A 30 kg air conditioner sits in a door cut-out and bolts to the door's inner face. This part forms the bolting face along its top edge, and again along its bottom edge.

Datum: the case's outer face at mid-width, and the plane that faces the door's gasket.

- Case: 447 mm wide. It has 3.3 mm holes at x 0, ±95 and ±190, 10.2 mm from the plane toward the cabinet, and is flat for 27 mm that way.
- Door: the cut-out's edge is 2 mm out from the case, followed by 20 mm of flat land. M6 bolts stand 9 mm out, at x 0, ±105 and ±210, with 12 mm washers on the cabinet side.
- Side angles: their faces span x 223.5 to 242 and end level with the case's outer face. Close the frame's corners, so that the gasket is backed all round.
- Load: 92 N square to the door, when a 3 g vertical jolt tips the unit.
- Damp air, -40 to 55 °C.
- 8,000 a year, two per unit.

The part joins a case wall to a door at right angles to it, so it is an angle, punched and bent from 1.2 mm galvanised steel and powder-coated. Each of five bolts takes 92 / 5 = 18 N, 7.8 mm from the leg. If only 20 mm of the bend helps each bolt, the stress is 18 x 7.8 / (20 x 1.2² / 6) = about 30 MPa, which is low.

The face stands 17 mm out, so 15 mm of it backs the gasket on the land. The bend ends 2.4 mm from the case, and a 12 mm washer starts at 3 mm, so it sits flat when the bolt is central in its hole. Bolt holes are 8 mm, with 1 mm of play round an M6. With all that play taken up toward the case, the washer starts at 2 mm and its edge rides 0.07 mm up the bend, which is harmless. The leg is 20 mm deep, with its rivets near the middle.

The face runs on to 484 mm, past the ends of the leg, and so fills the corners beyond the side angles. Reliefs as deep as the bend, 2.4 mm, let it fold without tearing there. The outer corners are chamfered by 4 mm.

The model, in OpenSCAD:

```openscad
// End flange, drawn as it lies along the bottom edge; the top one is turned over.
// z = 0 is the case's outer face, and the bolting face hangs down from it.
// The plane that faces the door's gasket lies at y = -68.8, and the cabinet toward -y.

$fn = 96;

WIDTH = 450;  // over all that passes the door's cut-out, the rear panel's returns too
T = 0.8;
T_HEAVY = 1.2;
REAR_PLAY = 0.7;  // each side, between the case and the rear panel's returns, for coats and bends
CASE_W = WIDTH - 2 * (T + REAR_PLAY);  // over the two sides
SIDE = CASE_W / 2;
RIVET_HOLE = 3.3;
FLANGE = 17;
FLANGE_Y = -70;
FLANGE_LEG = 20;
FLANGE_HOLE = 8;
FLANGE_HOLE_OUT = 9;
FLANGE_HOLE_X = [-210, -105, 0, 105, 210];
FLANGE_RIVET_Y = -79;
FLANGE_RIVET_X = [-190, -95, 0, 95, 190];
FLANGE_CORNER = 4;

back = FLANGE_Y + T_HEAVY;
relief = 2 * T_HEAVY;

function arc(c, r, from, to, steps = 24) =
    [for (i = [0 : steps]) let (a = from + (to - from) * i / steps) c + r * [cos(a), sin(a)]];

// The section of folded sheet, with y along x and z along y.
module folded() {
    bend = [back - relief, -relief];
    polygon(concat(
        [[back, -FLANGE]],
        arc(bend, 2 * T_HEAVY, 0, 90),
        [[back - FLANGE_LEG, 0], [back - FLANGE_LEG, -T_HEAVY]],
        arc(bend, T_HEAVY, 90, 0),
        [[FLANGE_Y, -FLANGE]]
    ));
}

module face() {
    end = WIDTH / 2 + FLANGE;  // its ends close the frame's corners
    difference() {
        polygon([
            [-end, 0],
            [-end, -FLANGE + FLANGE_CORNER],
            [-end + FLANGE_CORNER, -FLANGE],
            [end - FLANGE_CORNER, -FLANGE],
            [end, -FLANGE + FLANGE_CORNER],
            [end, 0]
        ]);
        square([CASE_W, 2 * relief], center = true);
    }
}

module pierce(d, reach = 4) {
    cylinder(d = d, h = 2 * reach, center = true);
}

difference() {
    union() {
        rotate([90, 0, 90])
            linear_extrude(2 * (SIDE - T_HEAVY), center = true)
                folded();
        translate([0, back, 0])
            rotate([90, 0, 0])
                linear_extrude(T_HEAVY)
                    face();
    }
    for (x = FLANGE_HOLE_X)
        translate([x, FLANGE_Y, -FLANGE_HOLE_OUT])
            rotate([90, 0, 0])
                pierce(FLANGE_HOLE);
    for (x = FLANGE_RIVET_X)
        translate([x, FLANGE_RIVET_Y, -T_HEAVY])
            pierce(RIVET_HOLE);
}
```
